Two steel tongues, one on each face, sound the push and pull notes of an accordion's lowest basses, and this plate carries them. Repairers must be able to swap it for the trade's plate of 68 × 19.5 × 3 mm. Measured from the heel end, each tongue is held by a 1.6 mm rivet at 4 mm, bends from 10 mm and ends at 65.5 mm. The tongues are 5 mm wide and centred 4.2 mm either side of the middle. They swing right through the plate and must not touch it, yet air that slips past them is lost. The plate is waxed over a chamber 17.1 mm wide; 1,200 are needed a year.

The gap round the tongue decides how readily the note speaks. I set it at 0.05 mm on each side and at the tip, which makes the slots 5.1 mm wide and 55.55 mm long, starting at the tongue's root. A laser cuts them and a broach brings them to size, since a laser edge alone is not true enough for that gap.

The plate is 6061-T6 aluminium. It is light, broaches cleanly and is firm enough to hold a rivet tight.

The outline keeps the trade's 68 × 19.5 × 3 mm. The two slots leave a 3.3 mm bar between them and 3 mm at each edge, of which 1.2 mm rests on the chamber's rim. The rivet holes are 1.6 mm, a close fit, so that any adjustment is left to the tongue.

The model, in CadQuery:

```python
"""Reed plate 68."""

import cadquery as cq

REEDS = {68: (19.5, 3, 5, 8, 4.2), **{length: (15.4, 2.5, 3.4, 6, 3.3) for length in (46, 40, 35, 30, 25)}}
SIDE_GAP = 0.05
ROOT = 10
TOE = 2.5
RIVET_Y = 4
RIVET_D = 1.6
length = 68

width, thickness, tongue, _, aside = REEDS[length]
slot_length = length - ROOT - TOE + SIDE_GAP
slot_y = ROOT + slot_length / 2

result = (
    cq.Workplane("XY")
    .moveTo(0, length / 2)
    .rect(width, length)
    .pushPoints([(aside, slot_y), (-aside, slot_y)])
    .rect(tongue + 2 * SIDE_GAP, slot_length)
    .extrude(thickness / 2, both=True)
    .faces(">Z")
    .workplane(origin=(0, 0, 0))
    .pushPoints([(aside, RIVET_Y), (-aside, RIVET_Y)])
    .hole(RIVET_D)
)
```
